When the bridge of a laboratory robot overruns, a rubber cushion at each end of its rear beam has to catch it. The cushion sits lower than the beam, so something must hold it there.

Datum: centre of the beam's end face, which is 30 mm wide and reaches 60 mm up and down. The face has two M4 threads, 12 mm deep, at the centre and 56 mm below it. The cushion's axis runs along the beam, 96 mm below the centre. Its 15 mm base must lie in the plane of the end face, pointing inward, on an M5 stud 10 mm long. A corner post stands 15 mm beyond the end face, so whatever is screwed on there must fit in that gap, heads included.

At full speed the cushion pushes outward with 880 N. This is rare, but nothing may bend for good, since alignment depends on both sides stopping together. 160 a year, the same piece at both ends.

A flat plate is enough: screwed to the beam's end, it hangs down and presents its inner face exactly in the plane the cushion needs. It is laser-cut from 10 mm 6061, 30 mm wide and 116 mm long, so it reaches 10 mm past the upper screw and 10 mm past the cushion's axis.

Thickness comes from bending at the lower screw, where the cushion has a lever of 40 mm: 880 x 40 = 35 N m. Taking the full countersink off the width leaves 21 x 10 mm, and 35,000/351 = 100 MPa. 6061-T6 yields near 275, so the plate springs back. 10 mm also gives the M5 stud thread over its whole length.

The plate pries on its upper edge. If the lower screw held everything, it would see 880 x 106/66 = 1,410 N, which an M4 carries. Both screws are countersunk, which keeps 5 mm free in front of the post. The piece is symmetric about its long axis, so it fits either end.

The model, in FreeCAD:

```python
"""Rear stop. Drawn flat, its face to the beam's end on z = 0."""

import FreeCAD as App
import Part
from FreeCAD import Vector

CLEAR = {3: 3.4, 4: 4.5, 5: 5.5, 6: 6.6, 8: 9, 12: 13, 16: 17}  # ISO 273 clearance holes
SINK = 2.24  # ISO 10642 head, in thread diameters
BLOCK_H = 28


def grid(xs, ys):
    return [(x, y) for y in ys for x in xs]


def pair(half, middle=0):
    return middle - half, middle + half


ROOF_TOP, ROOF_T = 894, 6
ROOF_Z = ROOF_TOP - ROOF_T
BEAM_W = 30
BEAM_H = 120
BEAM_CHORD = 8
CHORD = (BEAM_H - BEAM_CHORD) / 2
X_BEAM_Z = ROOF_Z - BEAM_H / 2
YOKE_T = 16
REAR_STOP_T, REAR_STOP_RIM = 10, 10  # thickness, and how far the plate reaches past the upper screw and past the cushion's axis
BRIDGE_TOP = ROOF_Z - BEAM_H - BLOCK_H - YOKE_T
REAR_STOP_SCREWS, REAR_CUSHION = grid((0,), (0, -CHORD)), (0, BRIDGE_TOP + YOKE_T / 2 - X_BEAM_Z)


def on_z(z, points):
    return [Vector(x, y, z) for x, y in points]


def drilled(spots, d, depth):
    return [Part.makeCylinder(d / 2, depth, p - Vector(0, 0, depth)) for p in spots]


def coned(spots, top, bottom):
    depth = (top - bottom) / 2
    return [Part.makeCone(bottom / 2, top / 2, depth, p - Vector(0, 0, depth)) for p in spots]


def countersunk(spots, m, depth):
    return drilled(spots, CLEAR[m], depth) + coned(spots, SINK * m, CLEAR[m])


def oblong(xs, ys, r, height):
    block = Part.makeBox(xs[1] - xs[0], ys[1] - ys[0], height, Vector(xs[0], ys[0], 0))
    corners = [e for e in block.Edges if abs(e.CenterOfMass.z - height / 2) < 1e-6]
    return block.makeFillet(r, corners)


stop = oblong(pair(BEAM_W / 2), (REAR_CUSHION[1] - REAR_STOP_RIM, REAR_STOP_RIM), 3, REAR_STOP_T)
holes = drilled(on_z(REAR_STOP_T, [REAR_CUSHION]), 5, REAR_STOP_T)
holes += countersunk(on_z(REAR_STOP_T, REAR_STOP_SCREWS), 4, REAR_STOP_T)
for hole in holes:
    stop = stop.cut(hole)

result = stop.removeSplitter()
Part.show(result)
```
